Design the fixed column about which an indexing table turns; it also holds a still tooling plate and passes cables through at least 40 mm. From the machine bed upward, its foot stands at height 22 in a 75 H7 socket 11 mm deep, held by eight M8 screws from below on a 60 mm circle from 22.5 degrees and a 6 mm dowel at 30 mm radius, 0 degrees; two taper bearings of 75 mm bore sit at 33 to 53 and 92 to 112, and a spacer of 75.2 mm bore needs a shoulder at 128; an 85 mm lip seal runs at 135 to 147 inside a table bore of 86; the plate needs four M6 on a 58 mm circle at 163. The table brings 6,870 N sideways at height 155, and the post slides down through warmed bearings and an O-ring; 400 a year.

The side load acts 133 mm above the foot, giving 914 N m. A tube 75 mm outside and 45 inside has a section modulus of about 31,000 mm³ through the screw holes, so stress is only 29 MPa. Plain C45 is enough, and the thick wall serves stiffness and the threads at both ends.

The post is turned from thick tube and ground. The bearing seats are 75.02 mm, a light interference, because a loose ring would show as play at the table. Between them the shank drops to 74.5 mm, which keeps the tight fit to the two seats. The foot is 74.98 mm and slides into its socket.

Above the shoulder the post grows to 85 mm, hardened where the lip runs. Tapers at the foot and below the seal track lead it through O-ring and lip without cutting them. The threaded ends stay soft.

The model, in CadQuery:

```python
"""Centre post."""

import math
import cadquery as cq

FIT = 0.02
THREADS = {4: (0.7, 3.3), 5: (0.8, 4.2), 6: (1, 5), 8: (1.25, 6.8), 10: (1.5, 8.5)}  # pitch, tap drill
PAD_Z = 33
OUTPUT_BEARING = (75, 105, 20, 16)
CAGE = 4  # room for the cage behind a cup
POST_D, POST_Z, POST_BORE, POST_PCD, POST_TAP = 85, 163, 45, 58, (6, 12)
NOSE, NOSE_L = 3, 4  # lead-in of a seal's track: off the diameter, and its length
POST_Z0, SHOULDER_Z, ROOT_PCD = 22, 128, 60  # the post's foot is screwed down in a socket of the floor
SHANK_D = OUTPUT_BEARING[0] - FIT  # g6: the foot slides into the socket
POST_SEAT, POST_WAIST = OUTPUT_BEARING[0] + 0.02, OUTPUT_BEARING[0] - 0.5  # k6 seats hold the cones without play; relieved between them
WELL_Z = 88
JOINT_TAP = (8, 14)
DOWEL_D = 6
DOWEL_L = 14
DOWEL_OUT = 6
LOWER_Z, UPPER_Z = PAD_Z + OUTPUT_BEARING[2], WELL_Z + CAGE  # backs of the cups
POST_OUT = [(SHANK_D - NOSE, POST_Z0), (SHANK_D, POST_Z0 + NOSE), (SHANK_D, PAD_Z), (POST_SEAT, PAD_Z + 1),
            (POST_SEAT, LOWER_Z), (POST_WAIST, LOWER_Z + 1), (POST_WAIST, UPPER_Z - 1), (POST_SEAT, UPPER_Z), (POST_SEAT, SHOULDER_Z),
            (POST_D - NOSE, SHOULDER_Z), (POST_D, SHOULDER_Z + NOSE_L), (POST_D, POST_Z)]


def turned(rows):
    return (
        cq.Workplane("XZ")
        .polyline([(d / 2, z) for d, z in rows])
        .close()
        .revolve(360, (0, 0, 0), (0, 1, 0))
    )


def drilled(d, depth):
    """Depth of the tap drill: three pitches past the thread."""
    return math.ceil(depth + 3 * THREADS[d][0])


def tapped(places, d, depth):
    return places.cboreHole(THREADS[d][1], d, depth, drilled(d, depth))


post = turned(POST_OUT + [(POST_BORE, POST_Z), (POST_BORE, POST_Z0)])
post = (
    post.edges("%CIRCLE")
    .filter(lambda e: abs(e.Center().z - SHOULDER_Z) < 0.01 and e.radius() < POST_SEAT / 2 + 0.1)
    .fillet(0.6)
)
post = post.faces(">Z").edges("%CIRCLE").chamfer(0.5)
post = post.faces("<Z").edges(cq.selectors.RadiusNthSelector(0)).chamfer(0.5)

post = tapped(post.faces("<Z").workplane().polarArray(ROOT_PCD / 2, 22.5, 360, 8), *JOINT_TAP)
post = (
    post.faces("<Z").workplane()
    .pushPoints([(ROOT_PCD / 2, 0)])
    .hole(DOWEL_D, DOWEL_L - DOWEL_OUT + 0.5)
)
post = tapped(post.faces(">Z").workplane().polarArray(POST_PCD / 2, 0, 360, 4), *POST_TAP)

result = post
```
